Belt idlers in a stirrer drive need an adjustable footing on an aluminium plate. This part carries the idler's axle and lets the fitter set the belt's tension.

Take the idler's nominal axis as x 0 and the plate's top as z 0. Two blind M5 threads in the plate lie on the line of adjustment at x 24 and x 40. The axle is an M8 screw from above, which also clamps a spacer 18 mm across onto this part; its tip ends at z 0.5. The idler must move 5 mm either way along x.

The belt pulls with up to 100 N toward −x, at z 42 in the worst position. Other belts pass overhead, so this part and the heads of the screws in those threads must stay below z 20.

Dry, inside a cover. Five a machine, 2000 a year.

A plain bar does this: 64 x 20 x 12 mm, sawn from 6061 flat stock, with one slot milled and one hole tapped.

The thickness comes from the axle. Its tip ends 0.5 mm above the plate, so a 12 mm bar gives the M8 thread 11.5 mm of hold, nearly one and a half diameters, which suits aluminium. With a washer and an M5 head on top the stack reaches 18 mm, under the 20 mm limit.

One slot takes both screws. It is 6 mm wide, with end centres at x 19 and x 45, which is 5 mm beyond each screw. One slot for two screws also keeps the arm from turning while it is adjusted.

The belt's 100 N at 42 mm height tips the arm with 4.2 N m about its end at x −10. Even with the arm shifted 5 mm toward +x, where the nearer screw is only 29 mm from that end, and with this screw holding alone, that adds only 145 N to it.

The part in build123d (millimetres):

```python
"""Idler arm. The slot sets the belt's tension."""

from build123d import *

CUT = Mode.SUBTRACT
ARM_T = 12
ARM_W = 20
ARM_L = 54
ARM_SCREWS = (24, 40)
ARM_PLAY = 5
ARM_SLOT = 6

with BuildPart() as arm:
    with BuildSketch():
        with Locations((-ARM_W / 2, 0)):
            Rectangle(ARM_L + ARM_W / 2, ARM_W, align=(Align.MIN, Align.CENTER))
        Circle(4, mode=CUT)  # M8
        with Locations((sum(ARM_SCREWS) / 2, 0)):
            SlotCenterToCenter(ARM_SCREWS[1] - ARM_SCREWS[0] + 2 * ARM_PLAY, ARM_SLOT, mode=CUT)
    extrude(amount=ARM_T)

result = arm.part
```
